- The top of a drone motor's turning bell. It joins magnet ring, shaft and propeller, for motors that turn anticlockwise.
- Datum: shaft axis; z up from the motor's mounting face, in mm.
- Magnet ring: 30 outside, top at z 17, counterbored 28.7 down to z 15.6.
- Shaft: 4 mm, ground, top at z 21.7.
- Upper bearing: top at z 14.5, inner ring 5.6 across. The cap may touch only that ring.
- Windings stand still up to z 16.7, between 14 and 23 mm diameter, and their iron core up to z 15.5, between 11 and 25.
- Propeller hub: flat underside at z 20.4, with a 4.1 mm socket 2.9 deep that centres it on the shaft's end, two M2 screws 8 apart, two 1.4 mm pegs 1.5 long on a 9.2 circle, 60 degrees anticlockwise from the screws, seen from above. Rivet heads hang 0.9 below it from 7.8 mm radius outward.
- 9 N thrust, 0.17 N m, 8,000 rpm; the windings need air.
- 6,000 a year.

Shaft, magnet ring and propeller must run true to one another at 8,000 rpm. Turning cuts their seats on one axis, so the cap is turned from 6061-T6 bar, and the slots and holes are milled and drilled.

The bore is 3.97 mm for a press fit on the shaft, and 5.9 mm long, from z 14.5 to 20.4. Its lower end is a 5.4 mm nose that meets only the bearing's inner ring. A 28.66 mm spigot centres the magnet ring, with a small gap for glue.

The web is 1.5 mm thick. Its underside is recessed to z 17.2, half a millimetre above the windings. Four curved slots, 2 mm wide at 12 mm radius, let air through it.

The hub sits on a raised face 13.2 mm across, so its rivet heads hang free over the web. The M2 threads get 4 mm of engagement there. Two 1.6 mm holes take the pegs, and a hub with its pegs set the other way will not seat with its screws in line.

The part in CadQuery (millimetres):

```python
"""Bell cap."""

import math
import cadquery as cq

BELL_D, RING_Z, CAP_Z, HUB_Z = 30, (5.6, 17), 18.7, 20.4
TUBE_Z = 14.5
RING_BORE = 28.7
SHAFT_D = 4
SPIGOT_Z = 15.8
NOSE_D = 5.4
CAP_BOSS_D = 12.4
RECESS_D = 26.5
RECESS_Z = 17.2
VENT_R, VENT_W, VENT_ARC, VENTS = 12, 2, 62, 4
HUB_SCREW_X = 4
KEY_PCD = 9.2
KEY_ANGLE = 60
KEY_HOLE = 1.6

LEAD_IN = 0.3
GLUE_GAP = 0.04
CAP_BORE, CAP_BEVEL, HUB_SEAT_D, SPIGOT_D = SHAFT_D - 0.03, 0.7, 13.2, RING_BORE - GLUE_GAP
CAP_PROFILE = [(CAP_BORE / 2, TUBE_Z), (NOSE_D / 2, TUBE_Z), (NOSE_D / 2, SPIGOT_Z), (CAP_BOSS_D / 2, SPIGOT_Z), (CAP_BOSS_D / 2, RECESS_Z), (RECESS_D / 2, RECESS_Z), (RECESS_D / 2, SPIGOT_Z),
               (SPIGOT_D / 2 - LEAD_IN, SPIGOT_Z), (SPIGOT_D / 2, SPIGOT_Z + LEAD_IN), (SPIGOT_D / 2, RING_Z[1]), (BELL_D / 2, RING_Z[1]), (BELL_D / 2, CAP_Z - CAP_BEVEL), (BELL_D / 2 - CAP_BEVEL, CAP_Z),
               (HUB_SEAT_D / 2, CAP_Z), (HUB_SEAT_D / 2, HUB_Z), (CAP_BORE / 2, HUB_Z)]


def vent():
    """An arc slot with round ends, centred on +x."""
    half = math.radians(VENT_ARC / 2)
    c, s = math.cos(half), math.sin(half)
    inner, outer = VENT_R - VENT_W / 2, VENT_R + VENT_W / 2
    tip = (VENT_R * c - VENT_W / 2 * s, VENT_R * s + VENT_W / 2 * c)
    return (
        cq.Workplane("XY", origin=(0, 0, RECESS_Z))
        .moveTo(outer * c, -outer * s)
        .threePointArc((outer, 0), (outer * c, outer * s))
        .threePointArc(tip, (inner * c, inner * s))
        .threePointArc((inner, 0), (inner * c, -inner * s))
        .threePointArc((tip[0], -tip[1]), (outer * c, -outer * s))
        .close()
        .extrude(CAP_Z)
    )


clockwise = False

cap = cq.Workplane("XZ").polyline(CAP_PROFILE).close().revolve(360, (0, 0, 0), (0, 1, 0))

for k in range(VENTS):
    cap = cap.cut(vent().rotate((0, 0, 0), (0, 0, 1), 360 / VENTS * (k + 0.5)))

cap = (
    cap.faces(">Z").workplane(origin=(0, 0, HUB_Z))
    .pushPoints([(HUB_SCREW_X, 0), (-HUB_SCREW_X, 0)])
    .hole(2)
)
cap = (
    cap.faces(">Z").workplane(origin=(0, 0, HUB_Z))
    .polarArray(KEY_PCD / 2, -KEY_ANGLE if clockwise else KEY_ANGLE, 360, 2)
    .hole(KEY_HOLE)
)

result = cap
```
